This is the front left corner post of an indoor switchgear frame, 2,320 mm high. Heights are from its foot, other distances from the frame's outer corner.

- Rails of 50 mm angle meet it 50 mm from the corner, at the front and at the side.
- Front: door hinges are screwed on from inside. Each has two M5 threads 36 mm apart, 13 mm in, centred at 1,302, 1,510, 1,691 and 2,132 mm.
- Front: a cover with M5 nuts is also screwed on from inside, 40 mm in, at 90, 510 and 930 mm.
- Side: M8 bolts join the next cabinet, 27 mm in, at 200, 800, 1,400 and 2,000 mm.
- Side: covers are held by M6 screws from outside, 27 mm in, at 60, 629.5, 1,199, 1,271, 1,778 and 2,285 mm.
- Lifting: by eyes 22 mm from both faces; two posts may carry all 550 kg.
- Condensation occurs. Build 400 a year.

Rails, hinges and covers meet this post at front and side, so I take a steel angle, 50 x 50 x 4 mm and 2,320 mm long. It is sawn, drilled, spot-faced and tapped, then welded into the frame and powder coated with it, with plugs in the M6 threads to keep the powder out.

The 50 mm legs end where the rails begin. The front leg also takes two rows of screws, at 13 and 40 mm, with their heads inside. On the bare leg, the heads at 13 mm don't lie flat: the rolled angle's 7 mm inner radius reaches 11 mm from the corner, and a 9.5 mm head begins at 8.25 mm, where the radius stands 0.6 mm proud of the leg. So the eight hinge holes are also spot-faced from inside, 11 mm across and 0.2 mm into the leg, so that the whole seat comes clean. The relay compartment's floor, 1,605 mm up, reaches into the same corner; I ask its designer to cut its front corners off by 8 mm, clear of the radius.

Screws that are put in from inside pass through 5.5 mm holes, since the hinges and the cover bring their own threads. The side covers' screws come from outside, so the post itself is tapped M6; 4 mm of steel gives four turns of thread. The row bolts have 9 mm holes.

Lifting hardly loads it. Each of two posts takes 550 x 9.81/2 = 2,700 N, or 2,700/359 = 8 MPa at a row bolt's hole. The eye's offset from the centre adds twice that in bending.

The model, in CadQuery:

```python
"""Front left post."""

import cadquery as cq

HEIGHT = 2320
BLOCK = (92, 100, 100)
FOOT = BLOCK[2]
TOP = FOOT + HEIGHT
ANGLE, ANGLE_T = 50, 4
ROOT_R = 7  # inside the rolled angle
WAIST_Z = 1335
SIDE_Z = [(125, WAIST_Z - 1), (WAIST_Z + 1, TOP)]
SIDE_SCREW_IN = 27
SIDE_SCREW_Z = [[low + 35, (low + high) / 2, high - 35] for low, high in SIDE_Z]
ROW_BOLT_Z = [300 + 600 * k for k in range(4)]  # in a row the side covers come off, and M8 bolts join post to post
COVER_SCREW_X = (40, 348)
COVER_SCREW_Z = (190, 610, 1030)
HINGE_IN = 13
HINGE_BASE_SCREWS = (-18, 18)
HINGE_SEAT_D, HINGE_SEAT_IN = 11, 0.2  # spot faces for the hinge screws' heads: across, and into the leg
UPPER_HINGES = (1791, 2232)
CONTROL_HINGES = (1402, 1610)
CLEAR = {3: 3.4, 4: 4.5, 5: 5.5, 6: 6.6, 8: 9, 10: 11, 12: 13.5}

hinges = UPPER_HINGES + CONTROL_HINGES

# Steel angle with its heel at the origin
part = (
    cq.Workplane("XY")
    .polyline([(0, 0), (ANGLE, 0), (ANGLE, ANGLE_T), (ANGLE_T, ANGLE_T), (ANGLE_T, ANGLE), (0, ANGLE)])
    .close()
    .extrude(HEIGHT)
    .edges(cq.NearestToPointSelector((ANGLE_T, ANGLE_T, HEIGHT / 2)))
    .fillet(ROOT_R)
)

# Side cover screws and row bolts
part = (
    part.copyWorkplane(cq.Workplane("YZ"))
    .pushPoints([(SIDE_SCREW_IN, z - FOOT) for row in SIDE_SCREW_Z for z in row])
    .circle(6 / 2)
    .cutBlind(ANGLE_T)
    .pushPoints([(SIDE_SCREW_IN, z - FOOT) for z in ROW_BOLT_Z])
    .circle(CLEAR[8] / 2)
    .cutBlind(ANGLE_T)
)

# Spot faces inside, where the root radius would tilt the hinge screws' heads
part = (
    part.copyWorkplane(cq.Workplane("XZ", origin=(0, ANGLE_T - HINGE_SEAT_IN, 0)))
    .pushPoints([(HINGE_IN, z + dz - FOOT) for z in hinges for dz in HINGE_BASE_SCREWS])
    .circle(HINGE_SEAT_D / 2)
    .cutBlind(-ROOT_R)
)

# Hinge and front cover screws
part = (
    part.copyWorkplane(cq.Workplane("XZ"))
    .pushPoints(
        [(HINGE_IN, z + dz - FOOT) for z in hinges for dz in HINGE_BASE_SCREWS]
        + [(COVER_SCREW_X[0], z - FOOT) for z in COVER_SCREW_Z]
    )
    .circle(CLEAR[5] / 2)
    .cutBlind(-ANGLE_T)
)

result = part
```
